- This is the closing element of a DN80 butterfly valve: it turns 90° and must hold 16 bar from either side.
- Datum: the crossing of pipe and stem axes, heights upward.
- Rubber seat: 76.4 mm bore, 7.8 mm thick. Round flats, 32 mm across, lie at +34.8 and −34.8 mm, with 11.2 mm of rubber behind them. They must seal round the stem.
- Stem: lowered through the disc once that is in the seat. It is 13.95 mm round up to 12.5 mm, then 13.97 mm square up to 32.2 mm, with its corners turned to 17.95 mm across. From 33.2 mm a cone widens from 13.95 mm at 18° a side.
- The stem applies up to 40 Nm.
- When open, the disc must stay within 57 mm of the stem axis, clear of the pipes.
- Heating water up to 100 °C, 100,000 cycles.
- Quantity: 3,000 a year.

Rubber squeezed by about a tenth sets the outside. The rim is 78 mm across and presses 0.8 mm into the seat. The hubs end flat at ±36 mm and press in 1.2 mm. Open, the disc reaches only 39 mm from the stem axis.

I cast it in 304 by the lost-wax process, because the rounded rim, hubs and tapering plate would take long to mill. Rim, hub ends, bore and square are then machined. The 5 mm rim has rounded edges, so that it rides up onto the rubber instead of cutting it.

At 16 bar the disc carries 4,778 mm² × 1.6 MPa = 7.6 kN. Bending grows toward the stem, so the plate thickens to about 9 mm beside the 24 mm boss.

A 14.02 mm square takes the torque and leaves 2.5 mm of boss at its corners. The upper hub has an 18.5 mm recess, 4 mm deep. Without it the stem's cone, 15.8 mm across at the hub face, would jam in the square.

The model, in OpenSCAD:

```openscad
// Disc.

$fn = 180;

DISC_D = 78;
DISC_H = 72;
DISC_BOSS = 24;
DISC_HUB = 29;
RIM_T = 5;
HUB_RECESS = [18.5, 4];  // diameter, depth
TAIL_D = 14;
STEM_SQUARE = 14;
DRIVE_L = 24;
DRIVE_Z = DISC_H / 2 - DRIVE_L;

eps = 0.01;

// A turned outline from its upper half.
function mirrored(half) = concat(
    [for (i = [len(half) - 1 : -1 : 0])
        let (c = half[i])
        len(c) == 3 ? [c[0], -c[1], c[2]] : [c[0], -c[1]]],
    half
);

function unit(v) = v / norm(v);
function point(c) = [c[0], c[1]];

// The arc of radius r that rounds corner c between its neighbours a and b.
function blend(a, c, b, r) =
    let (
        u = unit(a - c),
        v = unit(b - c),
        half = acos(u * v) / 2,
        sweep = 180 - 2 * half,
        centre = c + unit(u + v) * r / sin(half),
        from = c + u * r / tan(half) - centre,
        to = c + v * r / tan(half) - centre,
        steps = ceil($fn * sweep / 360)
    )
    [for (i = [0 : steps])
        let (t = sweep * i / steps)
        centre + (from * sin(sweep - t) + to * sin(t)) / sin(sweep)];

// A face through the corners [u, v] or [u, v, radius].
module outline(corners) {
    n = len(corners);
    polygon([
        for (i = [0 : n - 1])
            let (c = corners[i])
            each len(c) == 3
                ? blend(point(corners[(i + n - 1) % n]), point(c),
                        point(corners[(i + 1) % n]), c[2])
                : [c]
    ]);
}

// The profile [radius, place along the axis], closed to the axis and turned about Z.
module turned(profile) {
    rotate_extrude()
        outline(concat(
            [[0, profile[0][1]]],
            profile,
            [[0, profile[len(profile) - 1][1]]]
        ));
}

// Rim and hubs are cast round, so that they ride up onto the rubber.
module disc_casting(stock = 0.5) {
    r = DISC_D / 2 + stock;
    end = DISC_H / 2 + stock;

    intersection() {
        rotate([-90, 0, 0])
            turned(mirrored([[r, RIM_T / 2, RIM_T / 2 - 0.1], [r - 4, RIM_T / 2], [8, 5]]));
        cube([2 * DISC_D, DISC_D, 2 * end], center = true);
    }
    turned(mirrored([
        [DISC_BOSS / 2, end - 7, 3],
        [DISC_HUB / 2, end - 4, 1],
        [DISC_HUB / 2, end, 2]
    ]));
}

// Ball with its poles on the Y axis.
module ball(d) {
    rotate([-90, 0, 0])
        rotate_extrude()
            intersection() {
                circle(d = d);
                translate([0, -d / 2])
                    square([d / 2, d]);
            }
}

module disc() {
    difference() {
        intersection() {
            disc_casting();
            ball(DISC_D);
            cube([2 * DISC_D, DISC_D, DISC_H], center = true);
        }

        cylinder(d = TAIL_D, h = DISC_D, center = true);

        // takes the stem's ramps
        translate([0, 0, DISC_H / 2 - HUB_RECESS[1]])
            cylinder(d = HUB_RECESS[0], h = HUB_RECESS[1] + eps);

        // drive square
        translate([0, 0, DRIVE_Z])
            linear_extrude(DRIVE_L + eps)
                offset(r = 1)
                    square(STEM_SQUARE + 0.02 - 2, center = true);
    }
}

disc();
```
